We need the front wall of a desk tray that looks like a slatted crate. Measure x from mid-length and heights from the desk.

- End walls, 5 mm thick and 50 high, butt on its inner face from x = 126 to 131, both sides, and finish flush. Each has three tenons, 2.4 thick from x = 126 outwards, 2.7 long, up to 7.5 high (9.7 at the root), centred 9.5, 25 and 42.3 up. The lowest is cut away below 8.4, to clear the floor.
- The end walls show 2 mm see-through lines, 16.3 and 33.7 up, ending 12.5 from the corner; paired fine lines, 1.5 apart, run on. Ours must match.
- The floor is 256 long and 4.0 to 4.3 thick, its underside 4 up. It reaches 2 past the inner face.

Loads: 20 N sideways on the rim, giving at most 2 mm; 100 N down on the floor's edge. Mass up to 45 g. Heated rooms. 500 a year, no visible fixings.

One cherry board, grain lengthwise, gives the crate look without loose slats. It is sawn, then routed on both faces.

At 5 mm thick it weighs about 33 g; 8 mm would pass 50 g. The top slat is 15.3 mm high and 237 mm long. It gives 0.8 mm under 20 N with rigid ends, so there is room for some give at the corners.

Two 2 mm slots stop 12.5 mm from each end. That leaves 7.4 mm of wood between slot and mortise, and ties the slats together. Scored vees, 0.2 mm deep, carry the lines to the corner.

The mortises are 2.6 wide, 11 high and 3 deep, so the tenons never bottom and 2 mm of wood hides them. The floor groove is 4.4 high for thick sheet and 2.5 deep, with a 4 mm lip beneath to carry the load. Outer edges are rounded to 2 mm, and the inner top edge to 1 mm for the hand.

The model, in CadQuery:

```python
"""Front wall."""

import cadquery as cq

LENGTH = 262
HEIGHT = 50
BOARD = 5  # thickness of the walls
ROUND = 2  # outer edges of the walls
EASE = 1  # inner edges that a hand meets
INNER_X = LENGTH / 2 - BOARD
SLOT = 2
SLOT_MARGIN = 12.5  # from the tray's corner
SLOT_PITCH = (HEIGHT + SLOT) / 3
SLOT_Z = (HEIGHT / 2 - SLOT_PITCH / 2, HEIGHT / 2 + SLOT_PITCH / 2)
SLOT_CORNER = 0.5  # the slots' corners keep the cutter's radius
SCORE, SCORE_PITCH = 0.2, 1.5  # depth of the 90 degree vee, and the spacing of a pair
FIT = 0.2
DEPTH = BOARD / 2
CORNER = EASE + FIT / 2  # radius in the routed corners
FLOOR = 4
LIP = 4  # wood under the groove
GROOVE = FLOOR + 0.4  # plywood runs up to 0.3 thick
GROOVE_Z, GROOVE_LENGTH = LIP + GROOVE / 2, 2 * (INNER_X + DEPTH)
MORTISE_DEPTH, MORTISE_HEIGHT = 3, 11
TENON_Z = (LIP + MORTISE_HEIGHT / 2, HEIGHT / 2, HEIGHT / 2 + SLOT_PITCH)
TONGUE = (BOARD - FIT) / 2  # thickness of a corner tenon
MORTISE, MORTISE_X = TONGUE + FIT, INNER_X + TONGUE / 2
UPRIGHT = (True, False, False)


def channels(places, heights, width, height, corner=CORNER):
    """Outlines of routed slots, grooves or mortises on the wall's face."""
    outline = cq.Sketch().rect(width, height).vertices().fillet(corner)
    return (
        cq.Workplane("XZ")
        .pushPoints([(x, z) for x in places for z in heights])
        .placeSketch(outline)
    )


eased_board = (
    cq.Workplane("XY")
    .box(LENGTH, BOARD, HEIGHT, centered=UPRIGHT)
    .edges("<Y and >Z")
    .fillet(EASE)
)
slots = channels([0], SLOT_Z, LENGTH - 2 * SLOT_MARGIN, SLOT, SLOT_CORNER).extrude(-BOARD)
scores = (
    cq.Workplane("YZ")
    .pushPoints([(BOARD, z + side * SCORE_PITCH / 2) for z in SLOT_Z for side in (-1, 1)])
    .polygon(4, 2 * SCORE)
    .extrude(LENGTH / 2, both=True)
)

wall = (
    cq.Workplane("XY")
    .box(LENGTH, BOARD, HEIGHT, centered=UPRIGHT)
    .edges("|Y or >Y")
    .fillet(ROUND)
    .intersect(eased_board)
    .cut(slots)
    .cut(scores)
    .cut(channels([0], [GROOVE_Z], GROOVE_LENGTH, GROOVE).extrude(-DEPTH))
    .cut(channels([-MORTISE_X, MORTISE_X], TENON_Z, MORTISE, MORTISE_HEIGHT).extrude(-MORTISE_DEPTH))
)

result = wall
```
